A robot's hollow forearm has a long flat pad on one side, with two 28 mm ports through which lines are guided. The pad needs a lid.

Measured along the pad from its first pair of threads, the pad runs from −25.6 to 575.6 mm and is 67.3 mm wide, with 23.6 mm corner radii. A shallow recess, 37 mm wide, runs along its middle from −5.5 to 555.5 mm. M4 threads, 7 mm deep, stand in seven pairs, 92 mm apart and 27 mm to either side of the centre line. A 1 mm rubber gasket goes underneath and is squeezed to 0.85 mm.

The forearm swings fast and rolls over, so the lid should be light. It must keep out dust and coolant splash, survive knocks, and not catch on sleeves or hoses. 400 a year.

The pad is flat, so the lid is a flat strip, cut by laser in one pass. It is 598 x 66 mm with 23 mm corners. It stays 2.6 mm inside the pad's edge at the end by the first threads and 0.6 mm elsewhere, so it doesn't overhang and catch. The end holes lie 23 mm from either end, so the lid fits either way round. A 600 mm lid would fill the pad better, but with 25 mm at one end and 23 mm at the other: turned end for end, it would still screw on, but overhang the pad by 1.4 mm. The gasket is 600 mm long, so I ask its designer to cut it back by 2 mm at the end by the first threads, or it would stick out from under the lid.

Fourteen 4.5 mm holes match the threads. Their centres lie 6 mm from the long edges, and the 92 mm spacing asks for a sheet that stays flat between screws on a soft gasket. I take 3 mm aluminium. It weighs about 0.31 kg, and steel of the same thickness would put 0.91 kg on the swinging forearm.

5052 resists coolant well, and paint matches it to the casting. The long edges are broken after cutting, since hands and hoses rub along them.

The model, in build123d:

```python
"""Tube cover.

X runs along the pad, with the first pair of screws at x = 646, and Y runs across it from the centre line.
The outer face lies on z = 0, and the gasket's side on z = 3.
"""

import math
from build123d import *

SHEET = 3
CLEAR = {3: 3.4, 4: 4.5, 5: 5.5, 6: 6.6, 8: 9, 10: 11, 12: 13.5, 16: 17.5}


def wrap(circles, inset=0):
    """The face that a band encloses when it runs anticlockwise round circles (u, v, radius); a negative radius is a hollow."""
    rounds = [(Vector(u, v), r - inset) for u, v, r in circles]
    runs = []
    for (a, ra), (b, rb) in zip(rounds, rounds[1:] + rounds[:1]):
        out = (b - a).normalized().rotate(Axis.Z, -math.degrees(math.acos((ra - rb) / (b - a).length)))
        runs.append((a + out * ra, b + out * rb))
    edges = []
    for (a, b), (c, _) in zip(runs, runs[1:] + runs[:1]):
        edges += [Edge.make_line(a, b), Edge.make_tangent_arc(b, (b - a).normalized(), c)]
    return Face(Wire(edges))


def oblong(u0, u1, v0, v1, r):
    """The circles of a rectangle with round corners."""
    return [(u1 - r, v0 + r, r), (u1 - r, v1 - r, r), (u0 + r, v1 - r, r), (u0 + r, v0 + r, r)]


TUBE_COVER = oblong(623, 1221, -33, 33, 23)  # 23 mm beyond the end screws at both ends, so that it fits either way round
TUBE_COVER_SCREWS = [(x, z) for x in range(646, 1200, 92) for z in (-27, 27)]
outline = TUBE_COVER
thick = SHEET
holes = [(CLEAR[4], TUBE_COVER_SCREWS)]
windows = ()

with BuildPart() as part:
    with BuildSketch():
        add(wrap(outline)) if isinstance(outline, list) else Circle(outline / 2)
        for d, points in holes:
            with Locations(*points):
                Circle(d / 2, mode=Mode.SUBTRACT)
        for window in windows:
            add(wrap(window), mode=Mode.SUBTRACT)
    extrude(amount=thick)

result = part.part
```
